The electronics of an outdoor robot sit in a cabinet 380 mm wide and 380 high, sealed to IP65, and this is its top. From the middle of the cabinet's back edge, going forward, the side walls end at 191 in lips that turn 22 inward and then run forward to 204.5, where their edges press into the door's foam seal; the top must carry that line on without a gap. Four rod aerials with M10 threads stand 43 forward, at 45 and 135 to either side, and a flat one 135 forward and 140 to the left. Yearly number: 25.

The seal needs one unbroken edge round the door opening, so the roof repeats the walls' profile. Its front folds down by 22, then forward by 13.5 to the line at 204.5. That last fold is also a gutter: rain from the roof runs along it and down beside the opening, outside the seal.

The folded lips are cut to 45° at both ends and meet those of the walls in mitres, 0.3 apart, which are welded tight. The gutter ends square, 0.2 from the walls' forward folds, and at each front corner the bends leave an opening of 1.5; these are welded tight too. The top itself spans the full 380 and lies on the walls.

DC01 sheet, 1.52 thick, folds and welds easily. It is laser-cut with five holes of 10.3 for the aerials' threads, and powder-coated only after welding, so that the seams are covered too.

CAD program (FreeCAD, mm):

```python
"""Cabinet roof. Forward is -x and left is -y; the middle of its back edge lies at x = -274.94, y = 0, and its top at z = 190."""

import math

import FreeCAD as App
import Part
from FreeCAD import Vector

SIDES = (-1, 1)  # left, right
GA16 = 1.52
GA14 = 1.9
GA11 = 3.04
BODY_L = 1040
BODY_X = 250
X0 = BODY_X - BODY_L / 2
CAB_W = 380
CAB_H = 380
CAB_D = 210
DOOR_FLANGE = 14
DOOR_GAP = 5
CAB_LIP = 22
GUTTER = 13.5
CAB_BACK = X0 - GA14 - GA11
DOOR_X = CAB_BACK - CAB_D
CAB_FRONT = DOOR_X + DOOR_FLANGE + DOOR_GAP
CAB_MOUTH = CAB_W / 2 - CAB_LIP
AERIAL_X = -318
AERIAL_YS = (-135, -45, 45, 135)
PUCK_AT = (-410, -140)


def rounded(points):
    """A polygon of (x, y, z, corner radius); corners with a radius are square."""
    corners = [Vector(*p[:3]) for p in points]
    edges, starts, ends = [], [], []
    for i, p in enumerate(corners):
        r = points[i][3]
        a = (corners[i - 1] - p).normalize()
        b = (corners[(i + 1) % len(corners)] - p).normalize()
        starts.append(p + a * r)
        ends.append(p + b * r)
    for i, p in enumerate(corners):
        r = points[i][3]
        if r:
            middle = p + (starts[i] - p + ends[i] - p) * (1 - math.sqrt(0.5))
            edges.append(Part.Arc(starts[i], middle, ends[i]).toShape())
        edges.append(Part.LineSegment(ends[i], starts[(i + 1) % len(corners)]).toShape())
    return Part.Face(Part.Wire(edges))


CAB_IN = CAB_H / 2 - GA16
SEAM, MITRE_IN, MITRE_OUT = 0.2, CAB_MOUTH + GA16, CAB_W / 2 - 2 * GA16


def cabinet_end():
    """The folded roof, before its holes are cut."""
    top, lip_w, gutter_w = CAB_H / 2, MITRE_OUT - SEAM, CAB_MOUTH - GA16 - SEAM
    section = [
        (CAB_BACK, top, 0),
        (CAB_FRONT, top, 2 * GA16),
        (CAB_FRONT, CAB_MOUTH, GA16),
        (CAB_FRONT - GUTTER, CAB_MOUTH, 0),
        (CAB_FRONT - GUTTER, CAB_MOUTH - GA16, 0),
        (CAB_FRONT + GA16, CAB_MOUTH - GA16, 2 * GA16),
        (CAB_FRONT + GA16, CAB_IN, GA16),
        (CAB_BACK, CAB_IN, 0),
    ]
    end = rounded([(x, -lip_w, z, r) for x, z, r in section]).extrude(Vector(0, 2 * lip_w, 0))
    x = CAB_FRONT + 2 * GA16
    mitre = [(gutter_w, 0), (gutter_w, MITRE_IN), (MITRE_IN - SEAM, MITRE_IN), (lip_w, MITRE_OUT), (lip_w, 0)]
    for s in SIDES:
        outline = Part.makePolygon([Vector(DOOR_X, s * y, z) for y, z in mitre + mitre[:1]])
        end = end.cut(Part.Face(outline).extrude(Vector(x - DOOR_X, 0, 0)))
    sheet = rounded([
        (x, -CAB_W / 2, CAB_IN, 0),
        (CAB_BACK, -CAB_W / 2, CAB_IN, 2 * GA16),
        (CAB_BACK, CAB_W / 2, CAB_IN, 2 * GA16),
        (x, CAB_W / 2, CAB_IN, 0),
    ]).extrude(Vector(0, 0, GA16))
    return end.fuse(sheet).removeSplitter()


roof = cabinet_end()
for x, y in [(AERIAL_X, y) for y in AERIAL_YS] + [PUCK_AT]:
    roof = roof.cut(Part.makeCylinder(10.3 / 2, GA16, Vector(x, y, CAB_IN)))

result = roof
Part.show(result)
```
